- Tool face of a small robot, to ISO 9409-1-31.5-4-M5: outer pilot 40 mm, recess 20 mm, four M5 on a 31.5 mm circle, one 5 mm dowel.
- Bolts to a reducer's output ring: 50 mm outside diameter, eight M3 threads on a 44 mm circle, and a slide-fit hole for a 3 mm dowel on the same circle.
- The reducer is open at this end and full of grease, which must not reach the tool or the work.
- Tools weigh up to 7 kg. Peak torque is 18 N m about the flange's axis and 34 N m across it.
- Tool screws reach 5 mm into the flange.
- Every millimetre of length moves the tool further out and loads the wrist, so keep it short.
- Sanding dust, hand contact, frequent tool changes.
- 1,200 a year.

Short and closed: those two wishes set the section. The flange is 10.5 mm thick, and all tool holes are blind. The M5 threads are 6.6 mm deep, and about 1 mm of metal remains under the drill points, so no grease comes through the flange. Its joint with the reducer's ring has no gasket or O-ring, and grease would creep out there and through the M3 holes, so the joint gets flange sealant when the flange is fitted.

With only 5 mm of screw in the thread and frequent tool changes, I choose steel C45 rather than aluminium. It is turned, drilled and blackened.

The 20 mm recess is 4 mm deep, above a floor of 6.5 mm. Behind the 40 mm pilot, 7.5 mm long, a rim of 54 mm diameter and 3 mm thickness takes the eight M3 screws. A lip 1.5 mm high fits over the reducer's ring and centres the flange. At 18 N m each screw's share is 18 / 0.022 / 8 = 102 N, which friction carries.

The M3 heads need room beside the pilot, so their counterbores cut eight scallops into it, 1.25 mm deep. The arcs between them still centre a tool.

CAD program (FreeCAD, mm):

```python
"""Tool flange."""

import FreeCAD as App
import Part
from FreeCAD import Vector

FLANGE_X = 89
PITCH = {3: 0.5, 5: 0.8}
CLEAR = {3: 3.4}
HEAD = {3: 5.5}
LEAD_IN = 0.5
PLAY = 0.04
FLIP = App.Placement(Vector(0, 0, 0), App.Rotation(Vector(1, 0, 0), 180))


def under(x, y, z):
    return App.Placement(Vector(x, y, z), App.Rotation()) * FLIP


def front(x, y, z):
    return App.Placement(Vector(x, y, z), App.Rotation(Vector(0, 1, 0), 90))


def polar(radius, degrees, z=0):
    turn = App.Placement(Vector(0, 0, 0), App.Rotation(Vector(0, 0, 1), degrees))
    return turn * App.Placement(Vector(radius, 0, z), App.Rotation())


def ring(at, pcd, count, start=0):
    return [at * polar(pcd / 2, start + 360 * k / count) for k in range(count)]


def placed(shape, spots):
    return [shape.transformed(spot.toMatrix()) for spot in spots]


def zero_marks(*spots, depth=1):
    """Flat-bottomed dots on both sides of a joint, which stand in line in the zero pose."""
    return placed(Part.makeCylinder(1, depth + 1, Vector(0, 0, -depth)), spots)


R6_OUT_Z, R6_OUT_D, R6_OUT_PCD, R6_OUT_M, R6_DOWEL = 23.5, 50, 44, 3, 3
EIGHT = tuple(a + 22.5 for a in range(0, 360, 45))
STEEL_DOWEL_PRESS = 0.01

WRIST_FACE_X = 51
ADAPTER_T = 4
FLANGE_D, FLANGE_PCD, FLANGE_RECESS_D, FLANGE_RECESS_DEPTH, FLANGE_DOWEL = 40, 31.5, 20, 4, 5  # ISO 9409-1-31.5-4-M5
FLANGE_T = FLANGE_X - WRIST_FACE_X - ADAPTER_T - R6_OUT_Z
FLANGE_RIM_D, FLANGE_RIM_T = R6_OUT_D + 4, 3
STEM_FLANGE_T = 7
OUTPUT_6 = under(0, 0, FLANGE_T + R6_OUT_Z)
FLANGE_SCREW_SPOTS = [OUTPUT_6 * polar(R6_OUT_PCD / 2, a, R6_OUT_Z) for a in EIGHT]
FLANGE_DOWEL_AT = under(0, 0, 0) * polar(FLANGE_PCD / 2, 315)
STEM_SCREW_SPOTS = ring(under(0, 0, 0), FLANGE_PCD, 4)


def dowel_holes(at, wall, press):
    """Reamed through the wall of the link that a reducer drives."""
    spot = at * polar(R6_OUT_PCD / 2, 0, R6_OUT_Z) * FLIP
    return placed(drill_shape(R6_DOWEL - press, wall + 1), [spot])


def tapped(spots, m, length, grip):
    thread_depth = length - grip + 2 * PITCH[m]
    drill_depth = thread_depth + 2 * PITCH[m]
    return placed(drill_shape(m - PITCH[m], drill_depth, m, thread_depth), spots)


def clearance(spots, m, grip, sunk=0):
    """Through holes for screws; sunk: how far a counterbore reaches above the heads' seats."""
    # spots lie on the tapped face; the heads bear grip above it
    holes = placed(Part.makeCylinder(CLEAR[m] / 2, grip + 0.5, Vector(0, 0, -0.5)), spots)
    if sunk:
        holes += placed(Part.makeCylinder(HEAD[m] / 2 + 0.5, sunk, Vector(0, 0, grip)), spots)
    return holes


def drill_shape(d, depth, thread=0, threaded=0):
    mouth = [(thread / 2, 0), (thread / 2, -threaded), (d / 2, -threaded)] if thread else [(d / 2, 0)]
    return turned([(0, 0), *mouth, (d / 2, -depth), (0, -depth - 0.3 * d)])


def half_section(profile):
    points = [Vector(r, 0, z) for r, z in profile]
    return Part.Face(Part.makePolygon(points + points[:1]))


def turned(profile):
    """The solid that a profile of (radius, z) sweeps about z."""
    return half_section(profile).revolve(Vector(0, 0, 0), Vector(0, 0, 1), 360)


def flange_profile():
    """The flange's face lies on z = 0; its floor keeps the grease in the reducer above it, and the tool's holes end in it."""
    r, rim, pilot, step = FLANGE_D / 2, FLANGE_RIM_D / 2, (R6_OUT_D + PLAY) / 2, FLANGE_T - FLANGE_RIM_T
    return [(pilot, FLANGE_T + 1.5), (rim, FLANGE_T + 1.5), (rim, step), (r, step), (r, LEAD_IN), (r - LEAD_IN, 0),
            (FLANGE_RECESS_D / 2 + LEAD_IN, 0), (FLANGE_RECESS_D / 2, LEAD_IN),
            (FLANGE_RECESS_D / 2, FLANGE_RECESS_DEPTH), (0, FLANGE_RECESS_DEPTH), (0, FLANGE_T), (pilot, FLANGE_T)]


# The seam of the turned body falls in a screw's counterbore
flange = turned(flange_profile()).rotated(Vector(0, 0, 0), Vector(0, 0, 1), EIGHT[0])
flange = flange.cut(clearance(FLANGE_SCREW_SPOTS, R6_OUT_M, FLANGE_RIM_T, sunk=FLANGE_T))
flange = flange.cut(tapped(STEM_SCREW_SPOTS, 5, 12, STEM_FLANGE_T))
flange = flange.cut(placed(drill_shape(FLANGE_DOWEL, FLANGE_DOWEL + 1), [FLANGE_DOWEL_AT])
                    + dowel_holes(OUTPUT_6, FLANGE_RIM_T, STEEL_DOWEL_PRESS))
flange = flange.cut(zero_marks(front(FLANGE_RIM_D / 2, 0, FLANGE_T - 1), depth=0.3))

result = flange.removeSplitter()
Part.show(result)
```
